If a small catamaran is holed, fixed buoyancy in each pontoon has to keep it afloat. This part is the after piece, one to a side.

- Displace at least 6 litres, and keep doing so after years in bilge water.
- Datum: x aft from midships, y from the centreline, z up from the keels.
- The pontoon's inside at z 197: inner wall at y 329; outer wall at y 476 at x 200 and y 456 at x 540, bowed 2.3 mm outward midway between them. Going down, the inner wall leans 1° and the outer 2° into the space.
- Free length: x 190, behind the battery, to x 556, ahead of a thruster's backing plate.
- Free height: above the sloping bottom, which reaches z 118 at x 545, and below cables at z 300.
- It must not shift or rattle, and goes in from above.
- The walls are polyethylene.
- 200 a year.

I saw the block from closed-cell polyethylene foam. Closed cells don't soak up bilge water, and polyethylene can be tacked to the hull with hot air, where glue wouldn't hold.

The block is 340 mm long, 145 mm high and 141 mm wide on average. Taken as squeezed to 137 mm all along, it displaces 0.34 × 0.145 × 0.137 = 0.0068 m³, or 6.8 litres.

At its ends it is 4 mm wider than the space, so each wall squeezes it by 2 mm. At mid-length the outer wall bows away by 2.3 mm, which leaves less than 2 mm of squeeze in all, still enough to stop a rattle. The sides follow the pontoon: they close aft by 1.7° each and downward by 1.5° each. The downward taper makes it a wedge that tightens as it is pushed in from above.

The wedge doesn't hold it down, though. In a flooded pontoon the water lifts 6.8 kg less the foam's own 0.2 kg, or about 65 N, and foam loses some of its squeeze over the years. So the block must be tacked to the walls with hot air: three tacks along each top edge, each 30 mm long and 10 mm wide. They carry 65 / (6 × 30 × 10) = 0.04 MPa, where such foam tears at about 0.2 MPa.

All faces are flat, so straight saw cuts make it. The two side tapers are equal, so the same block serves both pontoons. It sits from x 200 to 540 and z 125 to 270, clear of the battery, the backing plate and the cables.

The part in build123d (millimetres):

```python
"""Stern foam, about its own middle: x aft along the pontoon's middle line, z up.

In the boat that middle stands at x 370, z 197.5 and 397 to either side of the centreline,
and the block is turned by 1.7 degrees, its after end toward the centreline.
"""

import math
from build123d import *

WALL = 6
FLANGE_Z = 338
BEAM_HALF = 490
STEM_X = -711
STEM_Y = 450
SIDE_R = (STEM_X ** 2 + (BEAM_HALF - STEM_Y) ** 2) / (2 * (BEAM_HALF - STEM_Y))
SIDE_DRAFT = 2
CHINE_Z = 80
INNER_CHINE_Z, KEEL_IN, KEEL_OUT = 35, 345, 440  # the pontoon's lower corners
ROOF_Z, TUNNEL_Y, TUNNEL_R, TUNNEL_DRAFT = 300, 321, 11, 1  # tunnel amidships
MOUTH_X, MOUTH_Y, MOUTH_R, ENTRY_END = -690, 404, 35, -400  # the tunnel flares to the stems
STEM_KEEL_IN, STEM_KEEL_OUT = 419, 432
FOAMS = {"bow": ((-540, -240), (90, 290)), "stern": ((200, 540), (125, 270))}  # x and z of the blocks that keep a holed boat afloat
FOAM_SQUEEZE = 2
SIDES = (-1, 1)  # port, starboard


def cos(a):
    return math.cos(math.radians(a))


def tan(a):
    return math.tan(math.radians(a))


def side_y(x, out=0.0):
    """Half breadth at x of the flange's root line, moved outward by out."""
    return BEAM_HALF - SIDE_R + math.sqrt((SIDE_R + out) ** 2 - x * x)


def shifted(points, gaps):
    """A chain of straight lines, each moved to its left by its gap."""
    lines = []
    for a, b, gap in zip(points, points[1:], gaps):
        way = (Vector(b) - Vector(a)).normalized()
        lines.append((Vector(a) + Vector(-way.Y, way.X) * gap, way))
    corners = [p + u * ((q - p).cross(v).Z / u.cross(v).Z) for (p, u), (q, v) in zip(lines, lines[1:])]
    return [(p.X, p.Y) for p in (lines[0][0], *corners, lines[-1][0] + Vector(points[-1]) - Vector(points[-2]))]


def bottom_line(x, inset):
    """Half a section of the underside at x: roof, tunnel wall, inner chine, keel and outer bilge; and the tunnel's radius."""
    entry = max(0.0, (ENTRY_END - x) / (ENTRY_END - MOUTH_X))
    flare, slope = entry ** 2, 2 * entry * (MOUTH_Y - TUNNEL_Y) / (ENTRY_END - MOUTH_X)
    wall = TUNNEL_Y + (MOUTH_Y - TUNNEL_Y) * flare
    keel_in, keel_out = KEEL_IN + (STEM_KEEL_IN - KEEL_IN) * flare, KEEL_OUT + (STEM_KEEL_OUT - KEEL_OUT) * flare
    chine = side_y(x, -(FLANGE_Z - CHINE_Z) * tan(SIDE_DRAFT))
    corners = [(0, ROOF_Z), (wall, ROOF_Z), (wall + (ROOF_Z - INNER_CHINE_Z) * tan(TUNNEL_DRAFT), INNER_CHINE_Z), (keel_in, 0), (keel_out, 0), (3 * chine - 2 * keel_out + 6, 3 * CHINE_Z)]
    gaps = [inset, inset * math.hypot(1, slope), inset * math.hypot(1, 0.7 * slope), inset, inset]
    return shifted(corners, gaps), TUNNEL_R + (MOUTH_R - TUNNEL_R) * flare + inset


def at_height(a, b, z):
    """The (y, z) point of the line through a and b."""
    return a[0] + (b[0] - a[0]) * (z - a[1]) / (b[1] - a[1]), z


def pontoon_inside(x, z, inset):
    """y of the starboard pontoon's inner and outer wall, above the chine."""
    _, roof, chine, *_ = bottom_line(x, inset)[0]
    return at_height(roof, chine, z)[0], side_y(x, -(FLANGE_Z - z) * tan(SIDE_DRAFT) - inset / cos(SIDE_DRAFT))


def foam_block(end):
    """The place of a starboard block on its pontoon's middle line; its length, height and mean width; and the angles at which its sides close aft and downward."""
    (x0, x1), (low, high) = FOAMS[end]
    z = (low + high) / 2
    front, rear = (pontoon_inside(x, z, WALL - FOAM_SQUEEZE) for x in (x0, x1))
    a, b = Vector(x0, sum(front) / 2, z), Vector(x1, sum(rear) / 2, z)
    wide = [outer - inner for inner, outer in (front, rear)]
    taper = math.degrees(math.atan2(wide[0] - wide[1], 2 * (x1 - x0)))
    return Plane(origin=(a + b) / 2, x_dir=b - a, z_dir=(0, 0, 1)).location, (x1 - x0, high - low, round(sum(wide) / 2)), (round(taper, 1), (SIDE_DRAFT + TUNNEL_DRAFT) / 2)


end = "stern"

_, (long, high, wide), (taper, draft) = foam_block(end)
with BuildPart() as block:
    Box(long, 2 * wide, high)
    for s in SIDES:
        split(bisect_by=Plane(origin=(0, s * wide / 2, 0), z_dir=(tan(taper), s, -tan(draft))), keep=Keep.BOTTOM)

result = block.part
```
